A driven trolley wheel needs a rim between its solid tyre and the axle's flange. Datum: the flange's outer face, outboard positive.

- Flange: 47.88 mm across, 8 thick, with M6 threads right through at every 60° on a 37 mm circle.
- Tyre: 254 x 58, bore 169, centred 11.5 mm inboard of the datum. It is pressed on warm, must stay stretched by about 4%, and has a base 44 mm wide with shoulders for lips up to 192 mm in diameter.
- A fixed gear case stands behind the wheel, within a radius of 63 mm, and reaches to 9 mm inboard of the datum.
- Loads: 700 N upward, 69 N m of torque both ways.
- The wheel comes off with one hex key.
- It is in plain view, so looks count.

100 rims a year.

The gear case needs room inside the wheel, so the rim is a deep dish: a barrel of 84.5 mm inner radius, with the disc at its outboard end. It is turned from a 6061-T6 billet, because 100 a year don't repay a casting mould.

The tyre's bed is 176 mm across, 4% over the tyre's bore, between lips of 192 mm. The barrel under it is 3.5 mm thick.

The hub is 14 mm thick, with a 48 mm recess, 3 deep, that centres it on the flange. Three M6 heads sit in counterbores with 5 mm of metal under them, so 12 mm screws reach 7 mm into the flange.

Ten windows are milled, which leaves five pairs of kinked spokes 6 mm wide and at least 14 deep. The torque puts 69 / 0.0845 / 10 = 82 N on each spoke. Over 53 mm that bends it with 4.3 N m, or 52 MPa. The rim is anodised black, and its face is then skimmed bright.

The part in FreeCAD (millimetres):

```python
"""Rim."""

import math
import FreeCAD as App
import Part
from FreeCAD import Vector

HOUSING_A = 236
HOUSING_L = 52
CASE_A = HOUSING_A + HOUSING_L
CASE_T = 14.5
JOINT_A, GASKET_T = CASE_A + CASE_T, 0.5
LID_A = JOINT_A + GASKET_T
LID_H = 37.5
FLANGE_D, FLANGE_T, FLANGE_PCD = 48, 8, 37
HUB_A = LID_A + LID_H + 1 + FLANGE_T
WHEEL_A = 338
RIM_W, RIM_R, RIM_BED, RIM_IN, RIM_LIP = 52, 96, 88, 84.5, 4
HUB_R, HUB_T, HUB_SEAT, HUB_GRIP = 31, 11, 3, 5
SPOKE_W, SPOKE_PAIRS, SPOKE_KINK, SPOKE_PROUD = 6, 5, 46, 15.5
SPOKE_LINE = ((26, 9), (SPOKE_KINK, 17.5), (RIM_BED, 13))  # along and across a pair's middle line
HUB_SCREW_TURN = 11
CLEAR = {3: 3.4, 4: 4.5, 5: 5.5, 6: 6.6}


def polar(r, angle):
    return r * math.cos(math.radians(angle)), r * math.sin(math.radians(angle))


def turned(points):
    """A solid of revolution about z from (diameter, z) corners."""
    corners = [Vector(d / 2, 0, z) for d, z in points]
    face = Part.Face(Part.makePolygon(corners + corners[:1]))
    return face.revolve(Vector(0, 0, 0), Vector(0, 0, 1), 360)


EASE = 0.4  # lead-in of seats and spigots
RIM_LOW, RIM_TOP = WHEEL_A - RIM_W / 2 - HUB_A, WHEEL_A + RIM_W / 2 - HUB_A
RIM_FACE = [(2 * HUB_R, HUB_T), (2 * SPOKE_KINK, SPOKE_PROUD), (2 * RIM_IN, RIM_TOP)]
RIM_BACK = [(2 * RIM_IN + 2, RIM_LOW), (2 * RIM_IN, RIM_LOW + 1), (2 * RIM_IN, -HUB_SEAT), (FLANGE_D + 2 * EASE, -HUB_SEAT), (FLANGE_D, EASE - HUB_SEAT), (FLANGE_D, 0)]
RIM_EDGE = [(2 * RIM_R - 2, RIM_TOP), (2 * RIM_R, RIM_TOP - 1), (2 * RIM_R, RIM_TOP - RIM_LIP), (2 * RIM_BED, RIM_TOP - RIM_LIP), (2 * RIM_BED, RIM_LOW + RIM_LIP), (2 * RIM_R, RIM_LOW + RIM_LIP), (2 * RIM_R, RIM_LOW + 1), (2 * RIM_R - 2, RIM_LOW)]
HUB_HOLES = [polar(FLANGE_PCD / 2, HUB_SCREW_TURN + 120 * k) for k in range(3)]
WINDOW_R, HUB_COUNTERBORE = 2.9, 11


def rim_windows():
    """The ten openings between the five pairs of kinked spokes."""
    rises = [SPOKE_W / 2 * math.hypot(b[0] - a[0], b[1] - a[1]) / (b[0] - a[0]) for a, b in zip(SPOKE_LINE, SPOKE_LINE[1:])]
    rises = [rises[0], sum(rises) / 2, rises[1]]
    inner = [(x, y - h) for (x, y), h in zip(SPOKE_LINE, rises)]
    outer = [(x, y + h) for (x, y), h in zip(SPOKE_LINE, rises)]
    pitch = 360 / SPOKE_PAIRS

    # one opening within a pair, one between this pair and the next
    within = [(x, -y) for x, y in inner] + inner[::-1]
    facing = [polar(math.hypot(x, y), pitch - math.degrees(math.atan2(y, x))) for x, y in outer]
    between = outer + [polar(2 * RIM_R, pitch / 2)] + facing[::-1]

    base = Vector(0, 0, -RIM_W)
    ring = Part.makeCylinder(RIM_IN - 0.3, 2 * RIM_W, base).cut(Part.makeCylinder(HUB_R, 2 * RIM_W, base))
    ring.rotate(Vector(0, 0, 0), Vector(0, 0, 1), 180)  # keeps the seams out of the openings

    windows = []
    for outline in (within, between):
        corners = [Vector(x, y, -RIM_W) for x, y in outline]
        wedge = Part.Face(Part.makePolygon(corners + corners[:1])).extrude(Vector(0, 0, 2 * RIM_W))
        window = ring.common(wedge).Solids[0]
        upright = [e for e in window.Edges if e.BoundBox.ZLength > RIM_W]
        window = window.makeFillet(WINDOW_R, upright)
        windows += [window.rotated(Vector(0, 0, 0), Vector(0, 0, 1), pitch * k) for k in range(SPOKE_PAIRS)]
    return windows


rim = turned([(0, HUB_T), *RIM_FACE, *RIM_EDGE, *RIM_BACK, (0, 0)])
for window in rim_windows():
    rim = rim.cut(window)
for x, y in HUB_HOLES:
    rim = rim.cut(Part.makeCylinder(CLEAR[6] / 2, HUB_T + 2, Vector(x, y, -1)))
    rim = rim.cut(Part.makeCylinder(HUB_COUNTERBORE / 2, HUB_T - HUB_GRIP + 1, Vector(x, y, HUB_GRIP)))

result = rim
Part.show(result)
```
